Between a 400 W servo motor and the elbow reducer of a robot arm lies one spur gear stage. Design the motor's gear.

- Shaft: 14 mm, with a 5 mm key. It reaches 30 mm from the motor's face, and its shoulder is 4 mm from that face. An M5 end screw with a 20 mm washer is available.
- Mating gear: 57 teeth, module 1.25, 20° pressure angle, 12 mm wide. Its axis is 55 mm away, and its teeth lie from 17.5 to 29.5 mm from the motor's face.
- The gear enters its case through a 44 mm bore.
- Torque is 1.27 N m continuous and 3.8 N m peak, at up to 4,600 rpm.
- It runs in grease, in a closed case.
- The shop can hob and grind bores, but has no tooth grinder.
- Quantity: 400 a year.

The centre distance fixes the tooth count: 2 × 55 / 1.25 − 57 = 31. The tip diameter is 41.25 mm, which passes the 44 mm bore.

At 4,600 rpm the pitch line runs at 9.3 m/s, so the flanks must be accurate. Quenching would distort them, and nobody here can regrind them. The blank is therefore turned from 42CrMo4 bought tempered, its bore is ground, and the teeth are finish-hobbed last on that bore. Peak torque gives 3.8 / 0.0194 = 196 N at the teeth and about 380 MPa on the flanks before dynamic factors, which tempered steel bears.

The teeth are 14 mm wide, 1 mm past the mating gear on each side. They sit at the shaft's free end, and a 28 mm hub fills the space back to the shoulder. At 26.5 mm overall, the gear stands 0.5 mm proud of the shaft, so the end screw clamps the gear and not the shaft.

The model, in build123d:

```python
"""Elbow pinion. z = 0 is its toothed free end, 30.5 mm from the motor's face; z runs toward the motor."""

import math
from dataclasses import dataclass, replace
from build123d import *

EDGE = 0.5  # lead-in chamfer
SPOT_FACE = 2
SLEEVE_FIT = 1 / 750
BACKLASH = 0.06  # off each tooth
PITCH = {3: 0.5, 4: 0.7, 5: 0.8, 6: 1, 8: 1.25, 10: 1.5, 12: 1.75, 16: 2}
O_GROOVE, O_DEPTH = {1: 1.5, 1.5: 2, 2: 2.5}, 0.8  # an O-ring's groove: width for each cord, depth as a share of it
SEAL_LEAD, SEAL_CONE = {17: 2, 26: 2.5, 35: 3, 42: 3.5, 45: 3.5}, 25  # DIN 3760: a shaft that enters a lip seal starts so much thinner, with a cone of this angle
KEY_RISE = {3: 1.4, 5: 2.3, 6: 2.8}  # DIN 6885: depth of the hub's keyway


def polar(radius, angle):
    return radius * math.cos(math.radians(angle)), radius * math.sin(math.radians(angle))


def circle(diameter, count, start=0):
    """Places on a pitch circle."""
    return tuple(polar(diameter / 2, start + 360 * k / count) for k in range(count))


def up(z, x=0, y=0):
    return Plane((x, y, z), (1, 0, 0), (0, 0, 1))


def down(z, x=0, y=0):
    return Plane((x, y, z), (1, 0, 0), (0, 0, -1))


def right(x, y=0, z=0):
    return Plane((x, y, z), (0, 1, 0), (1, 0, 0))


def rear(y, x=0, z=0):
    return Plane((x, y, z), (1, 0, 0), (0, -1, 0))


def within(frame, plane):
    """A plane that is given in a frame."""
    return Plane(frame.location * plane.location)


def turned_by(plane, angle):
    return Plane(plane.location * Rot(0, 0, angle))


def outward(plane, radius, angle):
    """A plane moved out to a place on a circle, with its x along the radius."""
    return within(turned_by(plane, angle), up(0, radius))


@dataclass(frozen=True)
class Washer:
    """A washer that comes on its screw."""
    name: str = ""
    outside: float = 0
    thick: float = 0


CONICAL = {8: Washer("conical lock washer", 18, 2), 10: Washer("conical lock washer", 23, 2.5)}  # DIN 6796
TOOTHED = {5: Washer("toothed washer", 10, 0.6), 6: Washer("toothed washer", 11, 0.7)}  # DIN 6798


@dataclass(frozen=True, eq=False)
class Bolts:
    """A set of screws. face is the tapped face, with its z toward the heads; grip reaches from there to under the heads or their washers."""
    face: Plane
    spots: tuple
    d: int
    length: float
    grip: float
    washer: Washer = Washer()

    @property
    def thread(self):
        return self.length - self.washer.thick - self.grip + 2 * PITCH[self.d]

    @property
    def drilled(self):
        return self.thread + 2 * PITCH[self.d]

    def on(self, frame):
        return replace(self, face=within(frame, self.face))

    def points(self, z=0):
        return [self.face.from_local_coords((x, y, z)) for x, y in self.spots]

    def places(self, z=0):
        return [self.face.location * Pos(x, y, z) for x, y in self.spots]


@dataclass(frozen=True, eq=False)
class Bore:
    """A stepped bore under a face: (diameter, depth) from the mouth inward."""
    face: Plane
    steps: tuple

    def on(self, frame):
        return replace(self, face=within(frame, self.face))

    def mouths(self):
        """(diameter, depth) of the mouth and of each wide step: these have a lead-in."""
        return [(self.steps[0][0], 0)] + [(b[0], a[1]) for a, b in zip(self.steps, self.steps[1:]) if a[0] - b[0] > 12]


@dataclass(frozen=True, eq=False)
class ORing:
    """An O-ring in a groove under a face: round, or laid along the outline of a tapered slot."""
    face: Plane
    bore: float
    cord: float
    outline: tuple = ()

    @property
    def width(self):
        return O_GROOVE[self.cord]

    @property
    def depth(self):
        return O_DEPTH * self.cord

    def on(self, frame):
        return replace(self, face=within(frame, self.face))

    def line(self, inset=0):
        return slot(*self.outline, inset).outer_wire() if self.outline else Wire.make_circle((self.bore + self.cord) / 2 - inset)


@dataclass(frozen=True, eq=False)
class Dowel:
    """A diamond pin that clocks a joint about its pilot, at the origin. It is pressed in under the face, and slips into what lies on it."""
    face: Plane
    spot: tuple
    d: int
    length: int
    deep: float

    def on(self, frame):
        return replace(self, face=within(frame, self.face))

    def point(self, z=0):
        return self.face.from_local_coords((*self.spot, z))

    @property
    def place(self):
        """Its x points away from the pilot."""
        return self.face.location * Pos(*self.spot) * Rot(0, 0, math.degrees(math.atan2(*self.spot[::-1])))


@dataclass(frozen=True, eq=False)
class Port:
    """A grease way under a face, with an M6 thread for a plug, a nipple or a fitting."""
    face: Plane
    deep: float

    @property
    def plug(self):
        return Bolts(self.face, ((0, 0),), 6, 6, 0)

    def on(self, frame):
        return replace(self, face=within(frame, self.face))


@dataclass(frozen=True)
class Round:
    """A turned piece that starts at z = 0: (diameter, z of its end) of each step, outside and inside."""
    outside: tuple
    inside: tuple = ()
    edge: float = EDGE
    lead: tuple = ()  # the cone that opens a seal's lip: outside step, its lower (-1) or upper (1) end, how much thinner it starts

    @property
    def length(self):
        return self.outside[-1][1]

    def contour(self, bore=False):
        """Corners (radius, z) from z = 0 upward, with every proud edge chamfered."""
        steps, way = (self.inside, -1) if bore else (self.outside, 1)
        points, start = [], 0
        for k, (d, end) in enumerate(steps):
            for z, side in ((start, -1), (end, 1)):
                ledge = way * (d - steps[k + side][0]) / 2 if 0 <= k + side < len(steps) else self.edge
                cut = run = min(self.edge, ledge)
                if not bore and self.lead[:2] == (k, side):
                    cut = self.lead[2] / 2
                    run = cut / math.tan(math.radians(SEAL_CONE))
                points += [(d / 2, z - side * run), (d / 2 - way * cut, z)][::side] if cut > 0 else [(d / 2, z)]
            start = end
        return [p for p, q in zip(points, [(-1, -1), *points]) if math.dist(p, q) > 1e-6]


@dataclass(frozen=True)
class Motor:
    """An AC servo motor with brake and absolute encoder. Its face is z = 0, its shaft points to -z, its sockets to +y."""
    watts: int
    side: float
    ends: tuple  # of stator, brake and encoder
    pilot: float
    holes: tuple  # pitch circle, count, screw, screw's length
    flange: float
    shaft: float
    reach: float  # of the shaft
    neck: float  # from the face to the shaft's shoulder
    key: int
    end_screw: int
    washer: tuple  # diameter, thickness
    plug: str
    grams: tuple  # stator, rotor, brake, encoder

    @property
    def hub(self):
        """Length of a pinion or pulley: it stands past the shaft, so that the end screw clamps it."""
        return self.reach - self.neck + HUB_PROUD

    @property
    def bolts(self):
        return Bolts(up(0), circle(*self.holes[:2], 45), *self.holes[2:], self.flange)

    @property
    def end_bolt(self):
        return Bolts(down(-self.reach), ((0, 0),), self.end_screw, 2 * self.end_screw + 2 + 2 * (self.end_screw == 6), HUB_PROUD + self.washer[1])

    @property
    def sockets(self):
        """Mouths of the power and the encoder socket."""
        return [Vector(0, self.side / 2 + SOCKET_HIGH, z) for z in (self.ends[0] - 14, self.ends[2] - 12)]


@dataclass(frozen=True)
class Stage:
    """A spur stage from a pinion to the centre gear on a hollow reducer's input shaft."""
    module: float
    pinion: int
    gear: int
    width: float
    hub: float  # of the centre gear, under its teeth
    spigot: float  # the input shaft's end
    hollow: float
    holes: tuple  # pitch circle, screw, screw's length, grip

    @property
    def distance(self):
        return self.module * (self.pinion + self.gear) / 2

    @property
    def bolts(self):
        return Bolts(up(GEAR_PILOT), circle(self.holes[0], 4, 45), *self.holes[1:])

    @property
    def blank(self):
        hub = ((self.spigot + 6, self.hub),) if self.hub else ()
        return Round((*hub, (self.module * (self.gear + 2), self.hub + self.width)), ((self.spigot, GEAR_PILOT), (self.hollow, self.hub + self.width)), 0.3)


@dataclass(frozen=True)
class Cycloid:
    """A hollow cycloidal reducer with its own bearings. z = 0 is the housing's face, +z leads into the housing, the motor stands at +x."""
    size: int
    flange: tuple  # diameter, thickness
    body: tuple  # diameter, length in the housing
    output: tuple  # diameter, how far its face stands out
    case_holes: tuple  # pitch circle, screw, screw's length
    output_holes: tuple  # pitch circle, screw, screw's length, grip
    shaft: float
    sleeve: float
    joint_seal: tuple  # outside, width
    sleeve_seal: tuple
    case_ring: float  # bore of the O-ring round the case's screws
    stage: Stage
    motor: Motor
    grams: tuple  # case, output, input
    bevel: float = 0  # under the motor's end of the gear case, where the housing's wall closes in

    @property
    def case_bolts(self):
        return Bolts(down(0), circle(self.case_holes[0], 12, 15), *self.case_holes[1:], self.flange[1])

    @property
    def output_bolts(self):
        return Bolts(down(-self.output[1]), circle(self.output_holes[0], 8, 22.5), *self.output_holes[1:], CONICAL[self.output_holes[1]])

    @property
    def case_dowel(self):
        return Dowel(down(0), (-self.case_holes[0] / 2, 0), 5, 16, 8)

    @property
    def output_dowel(self):
        return Dowel(up(-self.output[1]), (self.output_holes[0] / 2, 0), 8, 16, 8)

    @property
    def washer_seat(self):
        return 2 * self.output_holes[1] + 4

    @property
    def o_ring(self):
        return ORing(down(0), self.case_ring, 1.5)

    def bond_screw(self, spot):
        """Earths the driven link, on a boss beside the output flange's screws."""
        return bond_screw(self.hub_back.offset(SPOT_FACE), spot)

    @property
    def hub_back(self):
        """The driven link's wall behind the output flange, as cast."""
        return self.output_bolts.face.offset(self.output_bolts.grip + SPOT_FACE)

    @property
    def housing_bore(self):
        return Bore(down(0), ((self.body[0], JOINT_WALL + 1),))

    @property
    def hub_bore(self):
        """In the driven link: seal seat, room for the case's screws, pilot of the output flange, cable way."""
        deep = self.output[1] - SEAM
        return Bore(up(-SEAM), (self.joint_seal, (self.joint_seal[0] - 10, deep - PILOT), (self.output[0], deep), (self.sleeve, deep + self.output_holes[3] + 3)))

    @property
    def gear_z(self):
        return self.body[1] + 2

    @property
    def lid_z(self):
        """Top of the gear case round the axis."""
        return self.gear_z + self.stage.blank.length + 2 + self.sleeve_seal[1] + 5

    @property
    def motor_face(self):
        return up(self.gear_z + self.stage.hub + self.motor.reach - HUB_PROUD, self.stage.distance)

    @property
    def bevel_face(self):
        return Plane((self.stage.distance + self.motor.side / 2 + 1 - self.bevel, 0, self.body[1] - PILOT), (0, 1, 0), (1, 0, -1))

    @property
    def lid_bolts(self):
        return Bolts(up(self.body[1]), circle(self.body[0] - 10, 6)[1:], 5, 30, 22)

    def grease_inlet(self, barrel):
        """From outside the housing, through its wall, to the riser."""
        return Port(rear(-barrel, 0, GREASE_WAY), barrel + self.grease_riser.face.origin.Y + 3)

    @property
    def grease_riser(self):
        """From here a tube leads to the gear case. Grease flows on through the gears and the reducer, and leaves by the driven link."""
        return Port(up(JOINT_WALL, 0, -self.body[0] / 2 - 20), JOINT_WALL - GREASE_WAY + 3)

    @property
    def grease_feed(self):
        return Port(up(self.lid_z, 0, -self.sleeve_seal[0] / 2 - 9), self.sleeve_seal[1] + 6)

    def grease_outlet(self, hub, angle):
        """From the room of the case's screws to the outside of the driven link."""
        level = (SEAM + self.joint_seal[1] + self.output[1] - PILOT) / 2
        return Port(within(outward(up(-level), hub, angle), right(0)), hub - self.joint_seal[0] / 2 + 6)

    @property
    def gear_bore(self):
        start = self.body[1] - PILOT
        room = self.gear_z + self.stage.blank.length + 2 - start
        return Bore(down(start), ((self.body[0], PILOT), (self.stage.module * (self.stage.gear + 2) + 5, room), (self.sleeve_seal[0], room + self.sleeve_seal[1]), (self.sleeve + 3, self.lid_z - start)))

    @property
    def pinion_bore(self):
        return Bore(self.motor_face, ((self.motor.pilot, 4), (round(self.stage.module * (self.stage.pinion + 2)) + 3, self.motor.reach + self.motor.end_screw + 4)))

    @property
    def tube(self):
        return cable_sleeve(self.sleeve, self.stage.hollow, self.output[1] + self.lid_z + 2, SLEEVE_WALL)


def bond_screw(face, spot):
    """Clamps a link's earth wire to bare metal."""
    return Bolts(face, (spot,), 5, 8, 0, TOOTHED[5])


def cable_sleeve(outside, seat, length, wall):
    """A tube through a hollow reducer; its seat is pressed into the output flange, with the collar in a recess. Its far end enters a lip seal."""
    steps = ((seat + 6, COLLAR), (round(seat * (1 + SLEEVE_FIT), 2), SLEEVE_SEAT), (outside, length))
    return Round(steps, ((outside - 2 * wall, length),), lead=(2, 1, SEAL_LEAD[outside]))


def pinion_blank(stage, motor):
    return Round(((stage.module * (stage.pinion + 2), stage.width + 2), (min(2 * motor.shaft, 32), motor.hub)), ((motor.shaft, motor.hub),), 0.3)


SEAM = 2  # between two links
HUB_PROUD = 0.5
SOCKET_HIGH = 10
PILOT, GEAR_PILOT, JOINT_WALL, COLLAR, SLEEVE_SEAT, SLEEVE_WALL = 3, 2, 24, 2, 10, 3
GREASE_WAY = 10
MOTOR_400 = Motor(400, 60, (62, 101, 126), 50, (70, 4, 5, 16), 6, 14, 30, 4, 5, 5, (20, 2), "Mini-Fit 2x3", (800, 330, 550, 120))
SMALL = Cycloid(140, (145, 16), (116, 38), (96, 28), (131, 6, 30), (76, 8, 25, 12), 48, 35, (170, 13), (47, 7), 140, Stage(1.25, 31, 57, 12, 11, 62, 38, (50, 4, 16, 10)), MOTOR_400, (2400, 3100, 500))


def revolved(points, at=Plane.XY, mode=Mode.ADD):
    """Revolves an outline of (radius, z) about the z of a plane."""
    outline = Face(Wire.make_polygon([at.from_local_coords((r, 0, z)) for r, z in points]))
    revolve(outline, Axis(at.origin, at.z_dir), mode=mode)


def turned(piece):
    revolved(piece.contour() + (piece.contour(bore=True)[::-1] if piece.inside else [(0, piece.length), (0, 0)]))


def slot(length, radii, inset=0):
    """A tapered slot from the origin along +x."""
    angle = math.degrees(math.acos((radii[0] - radii[1]) / length))
    (ax, ay), (bx, by) = (polar(r - inset, angle) for r in radii)
    return Face(Wire([Edge.make_three_point_arc((ax, ay), (inset - radii[0], 0), (ax, -ay)), Edge.make_line((ax, -ay), (length + bx, -by)),
                      Edge.make_three_point_arc((length + bx, -by), (length + radii[1] - inset, 0), (length + bx, by)), Edge.make_line((length + bx, by), (ax, ay))]))


def tooth_gaps(module, teeth):
    """What the hob takes from a blank: 20 degree involute, with a tooth on +x."""
    pitch, pressure = module * teeth / 2, math.radians(20)
    base, root, tip = pitch * math.cos(pressure), pitch - 1.25 * module, pitch + 1.1 * module

    def half_gap(r):
        roll = math.acos(min(base / r, 1))
        return math.degrees((math.pi * module / 2 + BACKLASH) / (2 * pitch) + math.tan(roll) - roll - math.tan(pressure) + pressure)

    foot = max(base, root + 0.3 * module)
    flanks = [[polar(r, way * half_gap(r)) for r in (foot, (foot + pitch) / 2, pitch, (pitch + tip) / 2, tip)] for way in (1, -1)]
    gap = Face(Wire([Edge.make_spline([Vector(p) for p in flanks[0]]), Edge.make_line(flanks[0][-1], flanks[1][-1]),
                     Edge.make_spline([Vector(p) for p in flanks[1]]), Edge.make_three_point_arc(flanks[1][0], (root, 0), flanks[0][0])]))
    return [Rot(0, 0, 360 * (k + 0.5) / teeth) * gap for k in range(teeth)]


def keyway(motor):
    Box(motor.shaft / 2 + KEY_RISE[motor.key], motor.key, motor.hub, align=(Align.MIN, Align.CENTER, Align.MIN), mode=Mode.SUBTRACT)


stage = SMALL.stage
motor = SMALL.motor

blank = pinion_blank(stage, motor)
with BuildPart() as gear:
    turned(blank)
    extrude(tooth_gaps(stage.module, stage.pinion), blank.outside[0][1], dir=(0, 0, 1), mode=Mode.SUBTRACT)
    keyway(motor)

result = gear.part
```
